Fitters screw this bracket to the back of a television, then hang it on the left side of a lift's column. A mirrored twin goes on the right, and swapping the two must give other hole patterns.

Measure x from the column's middle and y back from the screen's rear face. Two fixed pegs with 14 mm necks stand one above the other, 300 mm apart, at y = 32. A spacer with an M4 locking screw, 110 mm above the lower peg, sets the bracket's inner face at x = 180; the pegs' caps begin 3.5 mm further out. The column's front is 320 mm wide and stands at y = 9.5.

VESA widths are 400 as hung, and 300 and 200 when swapped, with M6 or M8 screws and heights of 200 to 400. The screen must hang at two heights, 80 mm apart. It weighs up to 40 kg, shared by both brackets, and also travels lying flat, face up, pressing toward +y. 150 a year.

An angle suits a screen's back on one side and pegs on the other: a 100 mm flange for the screws, and a 50 mm web for the hooks. It is 545 mm long, laser cut from 2.5 mm S235 and folded once. That thickness leaves 1 mm of play under the pegs' caps.

The flange has three columns of slots, 20, 33 and 83 mm from the web's inner face. As hung, the first gives 180 + 20 = 200, half of VESA 400. Swapped, the flange points inward from 182.5, and the others give 149.5 and 99.5, for 300 and 200. These two then lie in front of the column, with 9.5 - 2.5 = 7 mm for the screws' heads and washers. Button heads fit, as M8 takes 4.4 + 1.6 = 6 mm; an M8 socket cap head, 8 mm high, does not. Each column has eleven upright slots, 8.5 x 42 mm, for all the heights.

Four hooks, 14.5 mm wide, make two pairs 80 mm apart, and each pair has its own hole for the locking screw. The mouths open to the rear, so a screen lying flat presses the pegs against the slots' closed side.

The locking holes are 5.5 mm wide. On 14 mm pegs the 14.5 mm hooks let the bracket hang 0.25 mm low, which is all the room that an M4 screw has in a 4.5 mm hole, so nothing would be left for tolerances and paint. In 5.5 mm the screw has 0.75 mm, which leaves 0.5 mm for them, and a 7.6 mm button head still covers the hole.

CAD program (FreeCAD, mm):

```python
"""Screen bracket left."""

import math
import FreeCAD as App
import Part
from FreeCAD import Vector

CLEAR = {3: 3.4, 4: 4.5, 5: 5.5, 6: 6.6, 8: 9}  # clearance holes
COLUMN_Y = 112.5
SLEEVE_HALF = 160
SIDE_SCREW_Y = 13
SIDE_SCREWS_Z = (145, 455, 765)
BOBBINS_Z = (345, 645)
BOBBIN_LONG = 20
LOCK_Z = SIDE_SCREWS_Z[1]  # a screw through each bracket keeps the screen on its hooks while the column lies level
BOBBIN_Y = COLUMN_Y - SIDE_SCREW_Y
WING_T, WING_FACE, WING_WIDE, WING_DEEP, WING_Z = 2.5, 67.5, 100, 50, (214, 759)
WING_X = SLEEVE_HALF + BOBBIN_LONG
VESA_X, VESA_SLOT, VESA_ROWS, VESA_PITCH = (200, 213, 263), (8.5, 42), 11, 48
HOOK_STEP, HOOK_WIDE, HOOK_MOUTH, WING_CHAMFER = 80, 14.5, (8, 40), 36
VESA_Z, WING_HOLE = 488.5, (55, 224)


def outline(*corners):
    """A face through corners (u, v), or (u, v, radius) where they are rounded."""
    points, turns, edges = [Vector(c[0], c[1], 0) for c in corners], [], []
    for k, (p, corner) in enumerate(zip(points, corners)):
        back, on = (points[k - 1] - p).normalize(), (points[(k + 1) % len(points)] - p).normalize()
        r, half = (corner[2] if len(corner) > 2 else 0), back.getAngle(on) / 2
        if r:
            middle = (back + on).normalize()
            turns.append([p + back * (r / math.tan(half)), p + middle * (r / math.sin(half) - r), p + on * (r / math.tan(half))])
        else:
            turns.append([p])
    for turn, following in zip(turns, turns[1:] + turns[:1]):
        if len(turn) == 3:
            edges.append(Part.Arc(*turn).toShape())
        if (following[0] - turn[-1]).Length > 1e-6:
            edges.append(Part.LineSegment(turn[-1], following[0]).toShape())
    return Part.Face(Part.Wire(edges))


def vesa_slot(x, z):
    """An upright slot through the wing, centred on (x, z)."""
    r = VESA_SLOT[0] / 2
    h = VESA_SLOT[1] / 2 - r
    a, b = Vector(x + r, 0, z - h), Vector(x + r, 0, z + h)
    c, d = Vector(x - r, 0, z + h), Vector(x - r, 0, z - h)
    wire = Part.Wire([
        Part.LineSegment(a, b).toShape(),
        Part.Arc(b, Vector(x, 0, z + h + r), c).toShape(),
        Part.LineSegment(c, d).toShape(),
        Part.Arc(d, Vector(x, 0, z - h - r), a).toShape(),
    ])
    return Part.Face(wire).extrude(Vector(0, WING_T, 0))


def make_screen_bracket_right():
    """x = 0 is the web's inner face, y = 0 the face that the screen lies on. It hangs at two heights."""
    seat, r = BOBBIN_Y - WING_FACE, HOOK_WIDE / 2

    # folded sheet with an inside radius of WING_T
    section = outline((0, WING_DEEP), (0, 0, 2 * WING_T), (WING_WIDE, 0), (WING_WIDE, WING_T), (WING_T, WING_T, WING_T), (WING_T, WING_DEEP))
    section.translate(Vector(0, 0, WING_Z[0]))
    bracket = section.extrude(Vector(0, 0, WING_Z[1] - WING_Z[0]))
    corners = [e for e in bracket.Edges if e.CenterOfMass.x > WING_WIDE - 0.01 and e.BoundBox.ZLength < 0.01]
    bracket = bracket.makeFillet(5, corners)

    # holes in the wing
    cuts = []
    for x in VESA_X:
        for row in range(VESA_ROWS):
            cuts.append(vesa_slot(x - WING_X, VESA_Z + (row - (VESA_ROWS - 1) / 2) * VESA_PITCH))
    cuts.append(Part.makeCylinder(CLEAR[5] / 2, WING_T, Vector(WING_HOLE[0], 0, WING_HOLE[1]), Vector(0, 1, 0)))

    # chamfer and hooks in the web, drawn with u along y and v along z
    faces = [outline((WING_DEEP - WING_CHAMFER, WING_Z[1]), (WING_DEEP, WING_Z[1]), (WING_DEEP, WING_Z[1] - WING_CHAMFER))]
    for z in (*BOBBINS_Z, *(z - HOOK_STEP for z in BOBBINS_Z)):
        mouth = [(WING_DEEP, z - HOOK_MOUTH[1]), (seat - r, z - 14, 8)] if z - HOOK_STEP > WING_Z[0] else [(WING_DEEP, WING_Z[0]), (seat - r, WING_Z[0])]
        faces.append(outline((seat - r, z + r, r), (seat + r, z + r, r), (seat + r, z - 6, 2), (WING_DEEP, z - HOOK_MOUTH[0]), *mouth))
    web = App.Placement(Vector(0, 0, 0), App.Rotation(Vector(1, 1, 1), 120))
    for face in faces:
        cuts.append(face.extrude(Vector(0, 0, WING_T)).transformed(web.toMatrix()))
    for z in (LOCK_Z, LOCK_Z - HOOK_STEP):
        # for an M4 screw, as the bracket hangs 0.25 low on its pegs
        cuts.append(Part.makeCylinder(CLEAR[5] / 2, WING_T, Vector(0, seat, z), Vector(1, 0, 0)))

    return bracket.cut(cuts).removeSplitter()


result = make_screen_bracket_right().mirror(Vector(0, 0, 0), Vector(1, 0, 0))
Part.show(result)
```
